The roll axis of a robot wrist is driven by a servo motor whose gear runs deep inside an oil-filled case. Design that gear. Depths count from the motor's flange face. The motor shaft is 19 mm, with a shoulder at 9, its end at 40, a 6 mm key and an M6 thread in the end for a screw and a 25 mm washer. The driven wheel has 62 teeth of module 2, lies at 79 to 95, and its axis is 92 away. From the far wall, at 111, a fixed 12 mm pin comes towards the motor as far as 86 and can carry a 6001 bearing (12 × 28 × 8). The gear goes in with the motor through a 95 mm hole. Peak torque is 20 N m, top speed 4,400 rpm. 400 a year.

With 62 teeth of module 2 at 92 mm, the gear has 30. The tips measure 64 and pass the 95 hole. The teeth must sit at 79 to 95, but the shaft ends at 40. Hung from the shaft alone, the tooth force of 20 / 0.03 = 670 N would act 47 mm beyond its end. So I carry the far end on the fixed pin: the outer ring of a 6001 is pressed into a 28 mm seat, 8 deep, right under the teeth.

The gear is 86 long and stands against the shaft's shoulder. Its 19 mm bore is only 32 long, 1 more than the shaft behind the shoulder, so the washer clamps the gear and not the shaft. The rest is opened to 26 to let washer and screw in from the toothed end. The hub is 36 outside.

Hobbed in 16MnCr5, case hardened, then honed, since the teeth run at 14 m/s.

The model, in build123d:

```python
"""Pinion 4. z = 0 is its toothed end, 95 deep from the motor's flange face; z runs back toward the motor, to the shaft's shoulder at z = 86."""

import math
from collections import namedtuple
from build123d import *

Z = Vector(0, 0, 1)
Gear = namedtuple("Gear", "module teeth face bore hub length")


def polar(r, angle):
    return r * math.cos(math.radians(angle)), r * math.sin(math.radians(angle))


PRESS = 0.03
KEY = {15: (5, 5, 3), 35: (6, 6, 3.5), 60: (6, 6, 3.5)}  # DIN 6885 keys by shaft: width, height, depth in the shaft; 35 and 60 are hollow drive shafts, with a smaller key than the standard's
MOTOR_KEY = {19: (6, 6, 3.5), 35: (10, 8, 5)}
BACKLASH = 0.1
PINION = {4: Gear(2, 30, 16, 19, 36, 86), 5: Gear(2, 36, 16, 19, 36, 59), 6: Gear(2, 42, 16, 19, 36, 32)}
PINION_SEAT = 32
PINION_WASHER = (25, 4)
BEARING = {"61820": (100, 125, 13), "6012": (60, 95, 18), "61807": (35, 47, 7), "6902": (15, 28, 7), "6007": (35, 62, 14),
           "6205": (25, 52, 15), "61816": (80, 100, 10), "22206": (30, 62, 20), "6010": (50, 80, 16), "6001": (12, 28, 8)}


def outline(points):
    """A polygon; a third number rounds that corner."""
    turning = sum(a[0] * b[1] - a[1] * b[0] for a, b in zip(points, [*points[1:], points[0]]))
    with BuildSketch() as sketch:
        Polygon(*[p[:2] for p in (points if turning > 0 else points[::-1])], align=None)
        for p in points:
            if len(p) > 2:
                fillet(sketch.vertices().sort_by_distance((p[0], p[1], 0))[0], p[2])
    return sketch.sketch


def slab(sketch, plane, amount):
    with BuildPart() as part:
        extrude(plane * sketch, amount, plane.z_dir)
    return part.part


def revolved(points, place=Location()):
    """A round body from its half section (r, z)."""
    with BuildPart() as part:
        revolve(Plane.XZ * outline(points), Axis.Z)
    return place * part.part


def turned(start, outside, inside=(), edge=0.5):
    """A stepped round body from (diameter, up to z) outside and inside, with its outer corners chamfered."""
    def stairs(steps):
        return [(d / 2, z) for (d, end), begin in zip(steps, [start] + [s[1] for s in steps]) for z in (begin, end)]

    corners, points = [Vector(p) for p in stairs(outside) + stairs(inside or [(0, outside[-1][1])])[::-1]], []
    corners = [p for k, p in enumerate(corners) if p.X or (p - corners[k - 1]).cross(corners[(k + 1) % len(corners)] - p).length]
    for k, p in enumerate(corners):
        a, b = p - corners[k - 1], corners[(k + 1) % len(corners)] - p
        broken = edge and p.X and a.cross(b).Z > 0 and min(a.length, b.length) > 2 * edge + 0.6
        points += [p - a.normalized() * edge, p + b.normalized() * edge] if broken else [p]
    return revolved([(p.X, p.Y) for p in points])


def cut(shape, *places):
    add([place * shape for place in places or [Location()]], mode=Mode.SUBTRACT)


def pressed(d):
    """The ground bore that a ring or shaft of d is pressed into."""
    return d - PRESS / 2


def keyway_top(d, keys=KEY):
    return d / 2 + keys[d][1] - keys[d][2] + 0.3


def keyway(d, z0, z1, keys=KEY):
    w, top = keys[d][0] / 2, keyway_top(d, keys)
    return slab(outline([(0, -w), (top, -w), (top, w), (0, w)]), Plane.XY.offset(z0), z1 - z0)


def half_tooth(r, pitch_r, module):
    """Half the angle that a 20 degree involute tooth covers at radius r."""
    pressure = math.radians(20)
    there = math.acos(min(pitch_r * math.cos(pressure) / r, 1))
    return math.degrees((math.pi * module / 2 - BACKLASH) / (2 * pitch_r) + math.tan(pressure) - pressure - math.tan(there) + there)


def tip_d(g):
    return g.module * (g.teeth + 2)


def tooth_flank(g):
    """Root, middle and tip of one side of a tooth: (radius, angle from the tooth's middle)."""
    pitch_r = g.module * g.teeth / 2
    return [(r, half_tooth(r, pitch_r, g.module)) for r in (pitch_r + f * g.module for f in (-1.25, -0.1, 1.1))]


def between_flanks(flank):
    with BuildSketch() as sketch:
        with BuildLine():
            left, right = (ThreePointArc(*[polar(r, s * a) for r, a in flank]) for s in (1, -1))
            Line(left @ 0, right @ 0)
            Line(left @ 1, right @ 1)
        make_face()
    return sketch.sketch


def toothed(g, blank, keyed=None, keys=KEY, start=0):
    """Cuts the teeth of g from z = start over its face width, and a keyway over the span keyed."""
    gap = between_flanks([(r, 180 / g.teeth - a) for r, a in tooth_flank(g)])
    with BuildPart() as part:
        add(blank)
        with BuildSketch(Plane.XY.offset(start)):
            with PolarLocations(0, g.teeth, 180 / g.teeth):
                add(gap)
        extrude(amount=g.face, dir=Z, mode=Mode.SUBTRACT)
        if keyed:
            cut(keyway(g.bore, *keyed, keys))
    return part.part


def pinion_blank(g):
    (_, seat, width), relief = BEARING["6001"], g.length - PINION_SEAT
    return turned(0, [(tip_d(g), g.face), (g.hub, g.length)], [(pressed(seat), width)] * (g is PINION[4]) + [(PINION_WASHER[0] + 1, relief)] * (relief > 0) + [(g.bore, g.length)])


k = 4

result = toothed(PINION[k], pinion_blank(PINION[k]), (0, PINION[k].length), MOTOR_KEY)
```
